- A cover clamps a stack of bearings and spacers into a housing. Tolerances add up along the stack; this part fills the gap that is left, so that the outer rings can't move.
- Housing bore: 55 mm.
- Above: a bearing's outer ring, with a flat face from 48.5 to 54 mm in diameter and a chamfer outside that.
- Below: the cover's spigot, with a 49 mm bore and 54.9 mm outside, both chamfered 0.5 mm at its end.
- Gap: nominally 0.5 mm, measured on each unit at assembly.
- Load: about 60 N, the weight of the shafts and all that they carry, and the cover's clamp, at most about 8 kN from four M3 screws at 1.2 N m. Nothing turns against it.
- One per unit, 300 a year, in room air.

Only the thickness has to be right, and rolled sheet brings that with it. So this is a flat ring, laser cut from stainless 304 sheet. The nominal one is 0.5 mm thick, and the fitter picks the thickness that the measured gap calls for. Turning so thin a ring would be slower and less even.

The bore is 49 mm, like the spigot's, so the ring doesn't reach in towards the balls. The outside is 54.6 mm. That leaves 0.2 mm all round in the housing, enough to drop in without catching, while the ring stays centred under the bearing. The face between is 2.8 mm wide. The spigot's chamfers leave 1.95 mm of it to bear, about 320 mm², so 60 N is no load at all. Even the screws' whole 8 kN would press on it with only 25 N/mm², and 304 yields at about 200. Stainless sheet won't rust there and change its thickness.

The part in build123d (millimetres):

```python
"""Shim."""

from build123d import *

MAIN_BEARING = (35, 55, 10)
SHIM_T = 0.5
RETAINER_BORE = 49
SLIP_D = MAIN_BEARING[1] - 0.1


def half_section(points):
    with BuildSketch(Plane.XZ) as section:
        with BuildLine():
            Polyline(*points, close=True)
        make_face()
    return section.sketch


def ring(bore, outside, z0, z1):
    return half_section([(bore / 2, z0), (outside / 2, z0), (outside / 2, z1), (bore / 2, z1)])


bore = RETAINER_BORE
outside = SLIP_D - 0.3
height = SHIM_T

with BuildPart() as plain:
    revolve(ring(bore, outside, 0, height))

result = plain.part
```
